We need a lifting point for the corners of a rail trolley that carries a tall welding column. Four are fitted per machine, 240 a year.

Each sits on the trolley's upright end wall. Take the wall's top edge as datum; the wall is flat for 275 mm below it, and the space in front is free. The crane crew uses shackles with a 28 mm pin and a 43 mm jaw. The shackle's eye needs 30 mm round the pin's axis, clear of the wall.

The complete machine weighs 2,700 kg. Assume that only two of the four slings pull, nearly upright but leaning up to 10 degrees sideways. The machine works indoors and is painted.

Two slings share 2,700 kg, so one lug must hold 13.2 kN.

A flat plate standing out from the wall does this. It is laser cut from 20 mm S235, which leaves room in the 43 mm jaw, and welded on along its 100 mm root. The eye is 34 mm, so a 28 mm pin passes easily even after painting. Its centre is 37 mm from the wall, which clears the shackle's eye by 7 mm.

At the root, 13.2 kN × 37 mm = 490 N m on a 20 × 100 mm section gives 15 MPa. The sideways lean adds 2.3 kN × 37 mm across the plate's thickness, about 13 MPa. At least 20 mm of steel remains round the eye.

The lug tapers to 75 mm at its outer end, where 35 mm radii leave no corner to catch a sling.

The model, in CadQuery:

```python
"""Lifting lug, drawn lying flat: X points out from the wall, Y up, and y = 0 is the wall's top edge."""

import cadquery as cq

LUG_T = 20
LUG_H = 100
LUG_REACH = 40
LUG_EYE = 34


def make_lifting_lug():
    lug = (
        cq.Workplane("XY")
        .polyline([(0, 0), (0, -LUG_H), (LUG_REACH + 35, 25 - LUG_H), (LUG_REACH + 35, 0)])
        .close()
        .extrude(LUG_T)
        .edges("|Z and >X")
        .fillet(35)
        .faces(">Z")
        .workplane(origin=(0, 0, 0))
        .pushPoints([(LUG_REACH - 3, -LUG_REACH)])
        .hole(LUG_EYE)
    )
    return lug


result = make_lifting_lug()
```
